In a rubber-track unit, a strut holds the idler wheel forward against the track. Its rear end follows a suspension arm, and its front end carries the screw that tensions the track.

Requirements, measured from the rear pin's axis:
- Rear: a 12 mm steel pin, held between two plates 42 mm apart. The strut turns on it by some 20 degrees, in mud and without grease.
- Front: the shoulder of an M12 screw, 196.6 mm away. Behind the shoulder the screw has an 8 mm pilot, 28 mm long, with a groove for a 12 mm wide clip starting 21.9 mm behind it. The screw must turn freely by hand tool, yet stay with the strut.
- Thrust along the strut: 4.5 kN when reversing hard.
- Light weight matters.
- Yearly need: 100.

This is a short column with a bearing at one end and a socket at the other. I cut it from 20 mm 6061-T6 plate on the laser, 40 mm wide, which leaves 1 mm to each arm plate. Both round holes are then drilled from its edges in a jig, and the rear one is reamed to 14 H7, as a bore that is only drilled may not hold the pressed-in bushes.

The rear bore is 14 mm, for two dry-running 12 mm bushes, each 15 long. They see 4,500 / (2 x 15 x 12) = 12.5 MPa.

The front end lies 195 mm from the pin, so a 1.6 mm steel washer fits under the screw's shoulder and keeps it from digging into the aluminium. An 8.3 mm hole, 20 deep, takes the pilot. It opens into a window 16 mm wide, where the 12 mm clip snaps on and keeps the screw captive.

The window runs 155 mm along the strut and saves weight. The two legs beside it are 12 x 20 mm each, so the thrust gives only 9 MPa.

CAD program (FreeCAD, mm):

```python
"""Idler link."""

import FreeCAD as App
import Part
from FreeCAD import Vector

X, Y, Z = Vector(1, 0, 0), Vector(0, 1, 0), Vector(0, 0, 1)
TENSION_PILOT = 8
LINK_BUSH = (12.05, 14, 15)
LINK = (195, 40, 20)
LINK_TAIL = 12
LINK_SOCKET = 20
LINK_WINDOW = (16, 2)


def round_on(at, way, d, length):
    """A round boss or bore from a point."""
    return Part.makeCylinder(d / 2, length, Vector(*at), way)


def rounded_block(start, length, width, t, corner):
    """A block along x from start, centred on y, with its upright edges rounded."""
    block = Part.makeBox(length, width, t, Vector(start, -width / 2, 0), Z)
    upright = [e for e in block.Edges if e.BoundBox.ZLength > t / 2]
    return block.makeFillet(corner, upright)


def make_idler_link():
    """A strut along its own x from the pin. Its lower face is at z = 0, and the pin's axis at z = 10. The tension screw's pilot stands in its end, and the window takes the screw's clip."""
    (length, width, t), (window, corner), start = LINK, LINK_WINDOW, LINK_SOCKET
    link = rounded_block(-LINK_TAIL, length + LINK_TAIL, width, t, 2)
    link = link.cut(rounded_block(start, length - 2 * start, window, t, corner))
    link = link.cut(round_on((0, -width / 2, t / 2), Y, LINK_BUSH[1], width))
    link = link.cut(round_on((length, 0, t / 2), -X, TENSION_PILOT + 0.3, LINK_SOCKET))
    return link.removeSplitter()


result = make_idler_link()
Part.show(result)
```
